One press on this part halts a window cleaning robot. It passes the finger's push to a small switch below the top panel. All heights are from the panel's underside, on the switch's axis.

- The panel is 2 mm thick, with a 17.3 mm hole. The button's face is flush with its top.
- Under the panel lies a deck 1.8 mm thick with a 19.4 mm bore.
- The switch's plunger is 3.5 mm across. Its top is at -2.5 and the switch's body begins at -6.
- The switch closes after 0.25 mm, at 3.5 N. The button must not strike the switch's body before that.
- It goes in from below, can't be pulled out from above, and doesn't rattle.
- Wet fingers, outdoor use; 50,000 a year.

Only 0.25 mm of travel is available, so the button rides directly on the plunger, with no spring or lever of its own. It is moulded in ABS.

The cap is 16.5 mm across, 0.4 clear of the hole all round, with its top edge rounded by 0.4. It is hollow, with a top 1.5 mm thick and a wall of 1.3, so that the face sinks less than a solid one as it cools. The stem's wall is 1.7 at its root, thicker than the top, so a faint ring will still show; a fine texture on the face hides it.

A stem reaches down to -5.3. Its 3.45 mm socket grips the 3.5 mm plunger over 2.8 mm, which stops rattling. The stem's end stays 0.7 mm above the switch's body, well over the travel.

A flange of 18.5 mm, 1.1 thick, lies in the deck's bore, 0.45 under the panel. It catches there if someone pulls.

Nothing closes the 0.4 mm gap round the cap, so water from wet fingers or rain can run down to the switch and its board. With an open switch the button may then fail to halt the robot. The designer of the switch's board is therefore asked for a sealed switch (IP67) of the same size, with the same 3.5 mm plunger, 0.25 mm travel and 3.5 N, and for lacquer over all the board's soldered joints once its leads are on. The lacquer must stay off the plunger, which the socket grips. The button's own shape suits this switch as it is. The model still lacks the face's texture.

The model, in FreeCAD:

```python
"""Button."""

import math
import FreeCAD as App
import Part
from FreeCAD import Vector

WALL = 2
RIB_DRAFT = 0.6
FIT = 0.05  # interference of a press fit in plastic
TOP_Z = 82
DECK_Z = TOP_Z - WALL
BUTTON_D = 16.5
BUTTON_FLANGE, BUTTON_FLANGE_T, BUTTON_PLAY = 18.5, 1.1, 0.45
KEY_BOARD_TOP = 70.5
SWITCH_BODY = 3.5
SWITCH_H = 7
SWITCH_D = 3.5
SWITCH_TRAVEL = 0.25


def slope(degrees):
    return math.tan(math.radians(degrees))


def rod(d, z0, z1):
    return Part.makeCylinder(d / 2, abs(z1 - z0), Vector(0, 0, min(z0, z1)))


def post(d, root, tip, draft=RIB_DRAFT):
    """A drafted round, d across at its tip."""
    height = abs(tip - root)
    return Part.makeCone(d / 2 + height * slope(draft), d / 2, height, Vector(0, 0, root), Vector(0, 0, tip - root))


plunger, flange = KEY_BOARD_TOP + SWITCH_H - DECK_Z, -BUTTON_PLAY - BUTTON_FLANGE_T
stem = KEY_BOARD_TOP + SWITCH_BODY + SWITCH_TRAVEL + BUTTON_PLAY - DECK_Z

button = rod(BUTTON_D, flange, WALL)
button = button.makeFillet(0.4, [e for e in button.Edges if e.CenterOfMass.z > WALL - 0.001])
button = button.fuse(rod(BUTTON_FLANGE, flange, -BUTTON_PLAY)).removeSplitter()  # captive under the panel
button = button.cut(rod(BUTTON_D - 2.6, flange, 0.5))
button = button.fuse(post(SWITCH_D + 1.9, 0.5, stem)).removeSplitter()  # the stem rides on the switch's plunger
button = button.cut(rod(SWITCH_D - FIT, stem, plunger)).cut(rod(2.2, plunger, 0.5)).removeSplitter()

result = button
Part.show(result)
```
